- Reagent bottle for a hand-worked dispenser that screws onto its neck. A second one stands beside it as a source.
- Holds 500 mL with air space above. The user should see roughly how much is left, in steps of 100 mL.
- Neck: GL45, 45 mm thread, pitch 4, 12 mm long, bore at least 30 mm. The cap seals on the rim, and its skirt reaches 23 mm below the rim.
- Rim 176 mm above the bench, where the second bottle's tube enters. Racks have 95 mm openings.
- The intake tube hangs on the axis, 152 mm below the rim, and can be drawn down to the floor.
- Carries a 0.8 kg instrument, a 100 N push from above and 2 N m at the neck.
- Water, ethanol, acids; steam at 121 °C.
- 10,000 a year.

Acids, steam and a clear view of the level point to borosilicate glass. It is machine blown and annealed, which wants round corners and an even wall.

The body is 86 mm across with a nominal 3 mm wall, so it drops into the rack. Inside it is 80 mm wide, or 5,027 mm² in area. 100 mL is then 19.9 mm of height, and 500 mL stands about 105 mm up, around the start of the shoulder. The shoulder and neck remain as air space.

The centre of the base is raised 2 mm, so the bottle stands on a ring and can't rock on its middle. The floor at the axis is 170 mm below the rim, 18 mm under the closed intake.

A bead under the neck slopes out to its full width 24.5 mm below the rim and clears the cap's skirt by about 0.8 mm. The neck bore is 31 mm.

Four marks, at 100 to 400 mL, are cut with a wheel 0.45 mm deep, which leaves about 2.5 mm of wall.

The model, in build123d:

```python
"""Bottle."""

from math import pi
from build123d import *

BOTTLE_D, BOTTLE_H, BOTTLE_WALL, NECK_BORE = 86, 176, 3, 31
GL45 = 45
GL45_L = 12
MARKS = [5.5 + ml * 1000 / (pi * (BOTTLE_D / 2 - BOTTLE_WALL) ** 2) for ml in (100, 200, 300, 400)]
MARK_W, MARK_DEPTH = 1, 0.45
CUT = Mode.SUBTRACT


def outline(*corners, plane=Plane.XZ):
    """A face through corners (u, v), or (u, v, radius) where one is rounded."""
    with BuildSketch(plane) as sketch:
        Polygon(*[c[:2] for c in corners], align=None)
        for u, v, radius in (c for c in corners if len(c) == 3):
            fillet(sketch.vertices().sort_by_distance((u, v, 0))[0], radius)
    return sketch.sketch


BOTTLE_OUTER = [(0, 2), (22, 2, 15), (28, 0, 12), (BOTTLE_D / 2, 0, 12), (BOTTLE_D / 2, 109, 35), (22, 141, 12), (22, 147.5, 1.5), (24.2, 149, 1.5), (24.2, 151.5, 1.5),
                (21, 153, 1.5), (21, BOTTLE_H - GL45_L - 1.5, 1.5), (GL45 / 2, BOTTLE_H - GL45_L), (GL45 / 2, BOTTLE_H, 1)]
BOTTLE_INNER = [(0, 6), (22, 6, 15), (28, 4, 8), (BOTTLE_D / 2 - BOTTLE_WALL, 4, 9), (BOTTLE_D / 2 - BOTTLE_WALL, 108, 32), (18.5, 140, 14), (NECK_BORE / 2, 156, 20), (NECK_BORE / 2, BOTTLE_H)]

with BuildPart() as part:
    revolve(outline(*BOTTLE_OUTER, *BOTTLE_INNER[::-1]))
    with Locations(*[(0, -BOTTLE_D / 2, z) for z in MARKS]):
        Box(BOTTLE_D, 2 * MARK_DEPTH, MARK_W, mode=CUT)

result = part.part
```
